Two of these hold a 7 kg battery down on a flat hatch. The hatch, with the battery on it, is raised into the rover from below, and on the bench it may be turned upside down.

The battery is 175 mm long, 250 mm wide and 110 mm high. Two grooves, 26 mm wide and 4 mm deep, cross its top along the 175 mm direction. A 3 mm foam strip, 25 mm wide, lies in each groove and should be pressed to 2 mm. The hatch will be drilled to suit you and is reached from both faces before it goes in.

In the 175 mm direction the whole module must pass an opening of 221 mm. The bay is dry. Four a year are needed.

Upside down, each strap carries half of 7 kg, or 34 N. As a plain beam over its 176 mm span that is 0.76 N m. A 25 × 2.28 mm section then sees 35 MPa, so 5052 sheet is ample and folds well. Laser cutting and a press brake suit four pieces.

It is a hat shape, 25 mm wide to drop into the groove. The inside measures 176 mm, which leaves 0.5 mm at each end of the battery. The inside height of 108 mm squeezes the foam to 2 mm once the feet are tight.

The opening limits the feet. At 20 mm each they make the strap 216 mm long, with 2.5 mm to spare at each end. A 5.5 mm hole lies 11 mm outside each leg, where a nut clears the bend.

The part in CadQuery (millimetres):

```python
"""Battery strap."""

import cadquery as cq

CLEAR = {2: 2.4, 2.5: 2.9, 3: 3.4, 4: 4.5, 5: 5.5, 6: 6.6}  # ISO 273, medium
BATTERY = dict(size=(175, 250, 110), groove=4)
STRAP = dict(wide=25, t=2.28, bend=2.28, foot=20, m=5, hole=11, play=0.5)
PAD = dict(squeezed=2)  # foam under each strap
STRAP_HALF = BATTERY["size"][0] / 2 + STRAP["play"]
STRAP_TOP = BATTERY["size"][2] - BATTERY["groove"] + PAD["squeezed"]

half, top = STRAP_HALF, STRAP_TOP
t, bend, foot = STRAP["t"], STRAP["bend"], STRAP["foot"]
hole_x = half + t + STRAP["hole"]


def at_bend(edge):
    """True for the edges at the bends, false for those at the ends of the feet."""
    return abs(edge.Center().x) < half + foot / 2


strap = (
    cq.Workplane("XZ")
    .polyline([
        (-half - foot, 0), (-half, 0), (-half, top),
        (half, top), (half, 0), (half + foot, 0),
        (half + foot, t), (half + t, t), (half + t, top + t),
        (-half - t, top + t), (-half - t, t), (-half - foot, t),
    ])
    .close()
    .extrude(STRAP["wide"] / 2, both=True)
)

# inside of the bends, then outside
strap = strap.edges("|Y and (not (<Z or >Z))").filter(at_bend).fillet(bend)
strap = strap.edges("|Y and (<Z or >Z)").filter(at_bend).fillet(bend + t)

holes = (
    cq.Workplane("XY")
    .pushPoints([(-hole_x, 0), (hole_x, 0)])
    .circle(CLEAR[STRAP["m"]] / 2)
    .extrude(t)
)

result = strap.cut(holes)
```
